The right flank of a pipetting robot's arm is open for fitting its motor and needs a closure that comes off for service. Measured forward from the arm's rear end and up from its middle, the opening is 263 long and 63 high, bounded by the two lips of a folded cover and, at the front, by a nose piece. The lips stand 1.5 proud of the beam behind, and the closure should be level with them. The beam has M3 threads at 37, 137 and 237 forward, at heights -26, 26 and -26. A 42 mm square motor lies from 13 to 55 forward, its back 1 below the beam's face, in a fork of the beam that is open to the rear and reaches from 10 to 59 forward and from -22.5 to 27.5 in height. From 0 to 10 forward the arm's root takes the beam's place, and its face also lies 1 below the beam's. No load beyond a hand's touch; wiped with disinfectant; 300 a year.

A flat sheet is enough, since the beam supports about four fifths of it, and over the fork it spans only 50. I take 1.5 mm 5052, the thickness that makes it level with the lips, laser cut and powder coated white; there is nothing to fold.

It measures 262 x 62, which leaves 0.5 to each lip and 1 to the nose. Those gaps take up the coating and the tolerance of a folded cover, and still look like an even joint. The corners are R1.

Three screws in a zigzag hold both long edges down with one less than a pair at each end would need. Their holes are 3.8 for M3, so the sheet can be centred in its opening before they are tightened. The motor stays 1 clear of the sheet.

The model, in CadQuery:

```python
"""Arm side. Closes the arm's right side between the cover's lips.

x points right, y to the rear and z up from the arm's middle; the arm's rear end lies at y = -3.
"""

import cadquery as cq

SHEET = 1.5
ARM_RIGHT = 25
ARM_H = 95
ARM_START = -3
ARM_END = -276
NOSE_L = 10
BEAM_BACK = ARM_RIGHT - SHEET
BEAM_END = ARM_END + NOSE_L + 1
LIP_W, SIDE_GAP = 16, 0.5  # the cover's two lips lie on the beam's back, and the side sheet between them
SIDE_SCREWS = [(-40, -26), (-140, 26), (-240, -26)]

half = ARM_H / 2 - LIP_W - SIDE_GAP
side = (
    cq.Workplane("YZ", origin=(BEAM_BACK, 0, 0))
    .center((BEAM_END + ARM_START) / 2, 0)
    .rect(ARM_START - BEAM_END, 2 * half)
    .extrude(SHEET)
    .edges("|X")
    .fillet(1)
    .faces(">X")
    .workplane(origin=(0, 0, 0))
    .pushPoints(SIDE_SCREWS)
    .hole(3.8)
)

result = side
```
